We need the link between a robot's tool neck and the small linear slide that moves a cutting head up and down.

The neck is round, 27.96 mm across. Its end face is zero, and its axis is the centre. The end has two M6 threads 7 mm above and below centre, 15 mm of them usable, and a 6 mm dowel 8 mm to one side that stands out 8 mm.

The slide's flat back lies 32 mm in front of the neck's end and is 40 mm wide. Four M4 screws come through it from the front, 12 mm either side of centre, at 14 mm below and 58 mm above. Two sensors lie flat on one flank of the slide, on the dowel's side, and stand 11 mm out behind it, so nothing may project past that flank. A motor block sits behind the back from 72 mm up.

Load: 120 N, acting 126 mm in front of the neck. Cutting dust. 200 a year.

A flat plate behind the slide and a block back to the neck make the shortest link. Both are milled from one length of 6061 bar, so there is no joint between them. The material is light, which counts at the end of an arm, and anodising keeps the dust from marking it.

The plate is 40 mm wide, flush with the slide, and runs from 30 mm below centre to 70 mm above, just under the motor block. It is 8 mm thick, which gives the M4 screws two diameters of thread.

The block behind it is 34 × 36 mm. A 2 mm deep recess of 28 mm fits over the neck and centres it, and a reamed hole takes the dowel. Two M6 screws go in from the front, their heads sunk 20 mm deep so that the slide covers them. The load tilts the joint with 120 × 0.126 = 15 N m, about 0.65 kN on the harder-worked screw.

The model, in CadQuery:

```python
"""Carrier. x runs forward, with the neck's end face at x = 134; y runs toward the dowel's side and z up, both from the neck's axis."""

import math
import cadquery as cq

LEAD_IN = 0.5
PITCH = {3: 0.5, 4: 0.7, 5: 0.8, 6: 1, 8: 1.25, 10: 1.5, 12: 1.75, 16: 2}
CLEAR = {3: 3.4, 4: 4.5, 5: 5.5, 6: 6.6, 8: 9, 10: 11, 12: 13.5, 16: 18.5}


def corners(u, v, about=(0, 0)):
    return [(about[0] + a * u, about[1] + b * v) for a, b in ((1, -1), (1, 1), (-1, 1), (-1, -1))]


CARRIER_X = 166
CARRIER_T = 8
STAGE_FOOT = -35
STAGE_TOP = 85
STAGE_HALF = 20
RAIL_ENDS = (STAGE_FOOT + 10, STAGE_TOP - 13)
NECK_D, HUB_HALF = 28, 17
STAGE_SCREWS = corners(12, 36, (0, 22))
NECK_SCREWS = [(0, -7), (0, 7)]
NECK_DOWEL = (8, 0)


def stepped_hole(start, end, d, drill, extra):
    """A hole along x, with its pilot drilled deeper by extra and ending in a 140 degree point."""
    way = math.copysign(1, end - start)
    deep = end + way * extra
    tip = deep + way * round(drill / 2 / math.tan(math.radians(70)), 3)
    return (
        cq.Workplane("XY")
        .polyline([(start, 0), (start, d / 2), (end, d / 2), (end, drill / 2), (deep, drill / 2), (tip, 0)])
        .close()
        .revolve(360, (0, 0, 0), (1, 0, 0))
    )


# Stage plate with the hub behind it
start, end = STAGE_FOOT + 5, RAIL_ENDS[1] - 2
plate = (
    cq.Workplane("XY", origin=(CARRIER_X - CARRIER_T, 0, start))
    .box(CARRIER_T, 2 * STAGE_HALF, end - start, centered=(False, True, False))
)
hub = (
    cq.Workplane("XY", origin=(132, 0, 0))
    .box(CARRIER_X - CARRIER_T - 132, 2 * HUB_HALF, 36, centered=(False, True, True))
)
carrier = plate.union(hub)

# H7 seat for the neck, with a lead-in
seat = cq.Workplane("YZ", origin=(132, 0, 0)).circle(NECK_D / 2).extrude(2)
carrier = carrier.cut(seat).faces("<X").edges("%CIRCLE").chamfer(LEAD_IN)

# Reamed dowel hole
dowel = stepped_hole(134, 143, 6, 6 - 0.2, 1)
carrier = carrier.cut(dowel.translate((0, *NECK_DOWEL)))

# Counterbored neck screws
heads = cq.Workplane("YZ", origin=(CARRIER_X, 0, 0)).pushPoints(NECK_SCREWS).circle(11 / 2).extrude(146 - CARRIER_X)
shanks = cq.Workplane("YZ", origin=(146, 0, 0)).pushPoints(NECK_SCREWS).circle(CLEAR[6] / 2).extrude(133 - 146)
carrier = carrier.cut(heads).cut(shanks)

# Tapped holes for the stage screws
tapped = stepped_hole(CARRIER_X, CARRIER_X - CARRIER_T - 2, 4, round(4 - PITCH[4] + 0.01, 1), 3 * PITCH[4])
for y, z in STAGE_SCREWS:
    carrier = carrier.cut(tapped.translate((0, y, z)))

result = carrier
```
